- Roof of a flat suction duct and floor of the fan above it.
- Datum: tops of the screw bosses that carry it, centred on the fan's axis.
- Duct: opening 119 x 30 mm, joined to a round of 31 mm radius; rim at -1.0 mm, with a foam gasket 3.1 mm wide between.
- Screws, 2.6 mm: duct (±20.9, ±48), fan housing (±24.7, ±29.5).
- Impeller: inlet neck 27.4 mm outside, from +0.3 to +2.3 mm; above it a 60 mm disc. Turns at 25,000 rpm and must not touch.
- Fan housing: stands on the lid; round bore 66 mm; two exhaust flues reach x ±40.4, y ±28.5 and are open below.
- A soft tube to a pressure sensor starts at (10, 46).
- Load: 15 N of suction, downward; damp air.
- One per robot, 50,000 a year.

Everything here hangs on the small gaps round the impeller. The plate is 1.7 mm of ABS, which leaves 0.6 mm under the impeller's disc. The inlet hole is 28.4 mm, so the neck turns with 0.5 mm a side. That ring is 44 mm² in area, and at 2.8 kPa of suction up to 1.8 l/s leaks back through it: about as much as the robot draws in at the glass, 1.5 l/s. The fan has to move both. The suction bends the plate downward, away from that disc.

Injection moulding adds the locating features at no extra step. Below, a kerb 1.2 mm thick and 2 mm high reaches 1 mm into the duct and places both lid and gasket. Above, a ring 65.7 mm across and 0.8 mm high centres the fan housing, and with it the impeller.

The plate spreads sideways to close both flues from below, so the housing needs no floor. A 3 mm nipple with a 1.2 mm bore takes the sensor's tube.

The model, in CadQuery:

```python
"""Duct lid. z = 0 is the window glass; the brief's datum, the tops of the screw bosses, is at z = LID_Z = 29.6."""

import math
import cadquery as cq

HEIGHT = 62
WALL = 2.2  # cover and chassis
THIN = 1.7  # inner mouldings
PLAY = 0.15  # a side, between mouldings
GRIP_X = 43
GRIP_LEAN = 3.5
BIG, LONG, MID, SMALL = (2.9, 9.5, 5.5, 2.4), (2.6, 10, 4.9, 2.15), (2.6, 8, 4.9, 2.15), (2.2, 6.5, 4.2, 1.8)
CLEAR = {BIG: 3.2, LONG: 2.9, MID: 2.9, SMALL: 2.5}
BOSS = {BIG: 5.9, LONG: 5.3, MID: 5.3, SMALL: 4.5}
RIB = 1.2


def corners(x, y):
    return [(x, y), (-x, y), (-x, -y), (x, -y)]


def polar(radius, angle, centre=(0, 0)):
    return (centre[0] + radius * math.cos(math.radians(angle)), centre[1] + radius * math.sin(math.radians(angle)))


DUCT_W = 30
DUCT_L = 119
DUCT_R = 31
GASKET_T, GASKET_W, LID_Z, LID_R = 1.5, 3.1, 29.6, 35
LID_TOP = LID_Z + THIN
DUCT_SCREWS, FAN_SCREWS = corners(20.9, 48), corners(*polar(38.5, 50))
BARB_AT, BARB_D, BARB_BORE, BARB_H = (10, 46), 3, 1.2, 3
EYE_D = 25
SHROUD_T = 1.2
SCROLL_R = 33
FLUE_L = 57
FLUE_GAP = 2
FLUE_FACE = GRIP_X - WALL - FLUE_GAP + (HEIGHT - 5 - LID_TOP) * math.tan(math.radians(GRIP_LEAN))  # x of a flue's outer face at its foot; the face leans inward as it rises


def level(z):
    return cq.Workplane("XY", origin=(0, 0, z))


def drum(d, z0, z1, points=((0, 0),)):
    """A plain round between two heights, at each of the points."""
    return level(z0).pushPoints(list(points)).circle(d / 2).extrude(z1 - z0)


def duct(z0, z1, grow=0):
    """The suction duct: from an intake near each end to the room under the fan."""
    y = DUCT_R + 4
    necks = cq.selectors.BoxSelector((-DUCT_W / 2 - 5, -y, z0 - 1), (DUCT_W / 2 + 5, y, z1 + 1))
    return (
        level(z0)
        .rect(DUCT_W + 2 * grow, DUCT_L + 2 * grow)
        .extrude(z1 - z0)
        .edges("|Z")
        .fillet(3 + grow)
        .union(drum(2 * (DUCT_R + grow), z0, z1))
        .edges(necks)
        .fillet(6 - grow)
    )


kerb = -PLAY
lid = duct(LID_Z, LID_TOP, GASKET_W).union(drum(2 * LID_R, LID_Z, LID_TOP))
# the floor of both flues
lid = lid.union(level(LID_Z).rect(2 * FLUE_FACE, FLUE_L).extrude(THIN).edges("|Z").fillet(1))
lid = lid.union(drum(BOSS[MID] + 2 * 1.2, LID_Z, LID_TOP, FAN_SCREWS))
slot_h = BOSS[MID] + 0.7
lid = lid.union(
    level(LID_Z)
    .pushPoints([(0, y) for y in sorted({y for _, y in DUCT_SCREWS})])
    .slot2D(2 * DUCT_SCREWS[0][0] + slot_h, slot_h)
    .extrude(THIN)
)

# a kerb that places the gasket, and the lid in the duct
kerb_z = LID_Z - GASKET_T - 0.5
lid = lid.union(duct(kerb_z, LID_Z, kerb).cut(duct(kerb_z, LID_Z, kerb - RIB)))

# centres the fan housing
lid = lid.union(level(LID_TOP).circle(SCROLL_R - PLAY).circle(SCROLL_R - PLAY - RIB).extrude(0.8))
lid = lid.cut(drum(EYE_D + 2 * SHROUD_T + 1, LID_Z, LID_TOP))

# nipple for the pressure tube
lid = lid.union(drum(BARB_D, LID_TOP, LID_TOP + BARB_H, [BARB_AT]))
lid = lid.cut(drum(BARB_BORE, LID_Z, LID_TOP + BARB_H, [BARB_AT]))

lid = lid.cut(drum(CLEAR[MID], LID_Z, LID_TOP, DUCT_SCREWS + FAN_SCREWS))

result = lid
```
